This is the flat base under the cushion of a robot's folding seat, for a 100 kg rider, who may also push himself up with 500 N on a rear corner, 147 mm from the centre and 40 mm behind the axis. Measured from the fold axis and the centre line, the cushion's underside runs from 79 mm behind to 207 mm in front, 348 mm wide at the back and 390 mm at the front. Two fixed arms stand 98 to 103 mm from the centre, rise through the base as far as 21 mm in front of the axis, and bear it just ahead of that; on the rider's left, a lever and its screws reach out to 111 mm. The fold motor sits against a lug whose inner face is 89 mm left of centre. It is 14 mm thick and 50 mm long, and must slide the last 22 mm outward to go in. Lengthwise ribs lie 93 and 124 mm from the centre on both sides, and a cross rib 49 mm in front of the axis joins them. Build 40 a year.

With ribs underneath, the plate's widest span is the 186 mm between the inner pair. 1,000 N spread over it gives about 0.010 N/mm², so 3 mm steel bends at 0.010 × 186² / 8 / 1.5 = 29 MPa. A hand on a rear corner asks more: its 500 N bears 23 mm outside the outer rib, and over 75 mm of plate that makes 500 × 23 / (75 × 1.5) = 102 MPa, still under half of the steel's 235 MPa. The slot parts that corner from the inner rib, so the cross rib has to carry the load across. I cut it flat from S235, to which ribs and lugs can be welded.

- Its outline stays 1 mm inside the cushion's underside, so no steel edge shows: 346 mm wide at the back, 388 mm at the front and 284 mm long, with corners of 33 mm radius.
- Two slots, open to the rear, let the arms through. They run from 97 to 113 mm off centre, which leaves 1 mm inside the arm and 2 mm outside the lever's screws.
- The slots end 25 mm in front of the axis, and the solid plate ahead of them rests on the arms.
- A window of 40 × 52 mm takes the motor: 14 mm of thickness and 22 mm of slide need 36 mm.

The model, in CadQuery:

```python
"""Seat pan. x runs from the centre line to the rider's right, y to the front and z up from the floor; the fold axis lies at y = 145, z = 482."""

import cadquery as cq

SEAT_PIVOT = (145, 482)
SEAT_WEB_T = 5
SEAT_ARM_X = 98
PAN_Z = 463
PAN_T = 3
SEAT_Y = (52, 366)
SEAT_HALF = 205
SEAT_SLOT = (87, 114, 170)
SEAT_LUG_T = 8
SEAT_GAP = 1
TORQUE_ARM_T = 6

SEAT_LUG_X = SEAT_ARM_X - SEAT_GAP - SEAT_LUG_T
FOLD_END = SEAT_LUG_T + SEAT_GAP + SEAT_WEB_T + TORQUE_ARM_T


def seat_outline(less):
    """The corners of the seat, drawn in by less."""
    near, far = SEAT_Y
    u_near, u_far = SEAT_HALF - 17 - less, SEAT_HALF + 4 - less
    return [(u_near, near + less), (u_far, far - less), (-u_far, far - less), (-u_near, near + less)]


def panel(us, vs, r):
    """A rounded rectangular block as thick as the pan."""
    return (
        cq.Workplane("XY", origin=(0, 0, PAN_Z))
        .center((us[0] + us[1]) / 2, (vs[0] + vs[1]) / 2)
        .rect(abs(us[1] - us[0]), abs(vs[1] - vs[0]))
        .extrude(PAN_T)
        .edges("|Z")
        .fillet(r)
    )


def make_seat_pan():
    less = 15
    pan = (
        cq.Workplane("XY", origin=(0, 0, PAN_Z))
        .polyline(seat_outline(less))
        .close()
        .extrude(PAN_T)
        .edges("|Z")
        .fillet(48 - less)
    )
    pan = pan.cut(panel((-SEAT_LUG_X, FOLD_END + 20 - SEAT_LUG_X), (SEAT_PIVOT[0] - 26, SEAT_PIVOT[0] + 26), 3))  # the fold motor's gearhead comes up through it
    for s in (-1, 1):
        pan = pan.cut(panel((s * (SEAT_ARM_X - SEAT_GAP), s * (SEAT_ARM_X + 15)), (0, SEAT_SLOT[2]), 3))
    return pan


result = make_seat_pan()
```
